Under the 2 mm top sheet of a scaffold's drive box, something has to take the screws of the two clamps that hold the box to a rung, and pass their force to the box's frame. From the axis of the leg socket, a steel tube 60 mm in diameter, the M8 clamp screws stand at 52 and 278 mm on one line and reach 8 mm below the sheet; an M5 cover screw stands at 162 mm, 8 mm to the side where an opening in the sheet begins 21 mm from the line. The end wall is at 309 mm, each clamp may push or pull with 1.5 kN, and 200 are needed a year, half of them for mirror-image boxes used in the same dusty rooms.

Two millimetres of sheet gives an M8 only 1.6 turns of thread, which would strip as the screw is tightened, and would itself bend under 1.5 kN, so the screws go into a bar of S235, 30 × 8 mm. Eight millimetres gives the M8 one diameter of thread and matches the screws' reach. Half the width, 15 mm, stays 6 mm short of the opening.

The bar spans from the socket to the end wall, and is welded to the socket and the frame. Taken alone as a beam, with both clamps pushing the same way, it sees 45 Nm at the outer one, 31 mm from the wall; with the hole deducted that is about 190 MPa of the steel's 235, and the sheet above helps.

One end is coped to 60.3 mm so that it fits round the socket, which sets its distance. It can still swing about the socket, so a pin in the outer M8 hole must hold it on the line until it is welded. The other stops at 306 mm, 3 mm from the wall. All three threads go right through, so the bar is simply turned over for the mirrored box. It is laser-cut, then drilled and tapped.

CAD program (OpenSCAD, mm):

```openscad
// Backing bar. Takes the couplers' screws, and carries their push and pull to the socket and the end flange. Origin on the leg's axis; turned over for the left box.

$fn = 192;

SEAM = 0.3;
LEG_OFFSET = 35;                         // the leg stands behind the box's middle
COUPLER_X = [-52, -278];
HATCH_X = -162;
HATCH_SCREW_Y = 27;
SOCKET_D = 60;
// bar under the couplers
BACKING_W = 30;
BACKING_T = 8;
BACKING_END = -306;

// Round holes along z, reaching to both sides of each point.
module holes(d, points, reach) {
    for (p = points)
        translate(p) cylinder(d = d, h = 2 * reach, center = true);
}

difference() {
    translate([BACKING_END, -BACKING_W / 2, -BACKING_T / 2])
        cube([-BACKING_END, BACKING_W, BACKING_T]);
    holes(SOCKET_D + SEAM, [[0, 0, 0]], BACKING_T);
    holes(8, [for (x = COUPLER_X) [x, 0, 0]], BACKING_T);
    holes(5, [[HATCH_X, HATCH_SCREW_Y - LEG_OFFSET, 0]], BACKING_T);
}
```
